Design the floor of a side box on an electric lift cart; 20 a year.

- It closes an opening 417 mm wide (x) and 1,104 long (y), between a box rail, a sill and two cross beams, all steel. Datum: the middle of the opening, x toward the sill.
- It carries a hydraulic power pack of about 30 kg with oil, on four rubber mounts with M8 studs at x 26.5 and 156.5, y 65 and 215.
- It carries an electrical panel of about 12 kg on six pillars 30 mm high with M6 threads, at (-133.5, -528), (102.5, -528), (102.5, -144), (-133.5, -138), (-133.5, 528) and (-25.5, 528).
- An upright sheet wall parts the pack from the electrics. Its corner stands at (-7.5, -122); from there it runs to the sill and to the +y end. Where it meets the sill, a notch 54 mm wide and 24 high lets two hoses through along the floor.
- Washing water and leaked oil must run out on both sides of the wall.
- The cart drives over uneven concrete.

A flat plate does all of this: 4 mm S235, 417 x 1,104, cut by laser with every hole in the same cut. It is welded to rail, sill and both beams, so all four edges are held. It needs no folds, and is painted with the frame.

The mounts get four 9 mm holes for their M8 studs, and the pillars six of 6.6 mm for M6 screws from below.

Four 20 mm drains serve the two sides of the wall. Those at (91.5, -60) and (91.5, 380) lie on the pack's side, in front of its mounts and behind them, so leaked oil can leave there. Those at (-173.5, -250) and (-173.5, 250) lie along the rail, on the electrical side. The wall doesn't hold back all the oil, as its hose notch is open at the floor. What runs through passes under the panel, which stands 30 mm up on its pillars, and leaves by the drains along the rail.

The part in CadQuery (millimetres):

```python
"""Control floor."""

import cadquery as cq

SIDES = (1, -1)  # right, left
ENDS = (-1, 1)  # front, rear
CLEAR = {3: 3.4, 4: 4.5, 5: 5.5, 6: 6.6, 8: 9, 10: 11, 12: 13.5, 16: 17.5, 20: 22}  # clearance holes
RAIL, RAIL_IN = (100, 140, 5), 275
RAIL_OUT = RAIL_IN + RAIL[0]
OUTRIGGER, OUTRIGGER_Y = (50, 100, 4), 602
SHEET = 2
COVER_SCREW = 6
BOX_OUT = 800
FRAME_OUT = BOX_OUT - SHEET
BOX_SILL_T = 6
BOX_FLOOR_T = 4
BOX_FLOOR_HALF, BOX_SILL_IN = OUTRIGGER_Y - OUTRIGGER[0], FRAME_OUT - BOX_SILL_T
DRAIN_D, DRAINS = 20, [(675, -60), (675, 380), (410, -250), (410, 250)]  # under the power pack and under the cables
PACK_X = 675
PACK_Y = 140
PACK_MOUNTS = (130, 150)
MOUNTS = [(PACK_X + i * PACK_MOUNTS[0] / 2, PACK_Y + j * PACK_MOUNTS[1] / 2) for i in SIDES for j in ENDS]
PANEL_SCREW = COVER_SCREW
PANEL_POSTS = [(450, -528), (686, -528), (686, -144), (450, -138), (450, 528), (558, 528)]

BOX_FLOOR_X = (RAIL_OUT + BOX_SILL_IN) / 2
MOUNT_HOLES = [(x - BOX_FLOOR_X, y) for x, y in MOUNTS]
POST_HOLES = [(x - BOX_FLOOR_X, y) for x, y in PANEL_POSTS]

result = (
    cq.Workplane("XY")
    .box(BOX_SILL_IN - RAIL_OUT, 2 * BOX_FLOOR_HALF, BOX_FLOOR_T)
    .faces(">Z")
    .workplane(origin=(0, 0, 0))
    .pushPoints(MOUNT_HOLES)
    .hole(CLEAR[8])
    .faces(">Z")
    .workplane(origin=(0, 0, 0))
    .pushPoints(POST_HOLES)
    .hole(CLEAR[PANEL_SCREW])
    .faces(">Z")
    .workplane(origin=(0, 0, 0))
    .pushPoints([(x - BOX_FLOOR_X, y) for x, y in DRAINS])
    .hole(DRAIN_D)
)
```
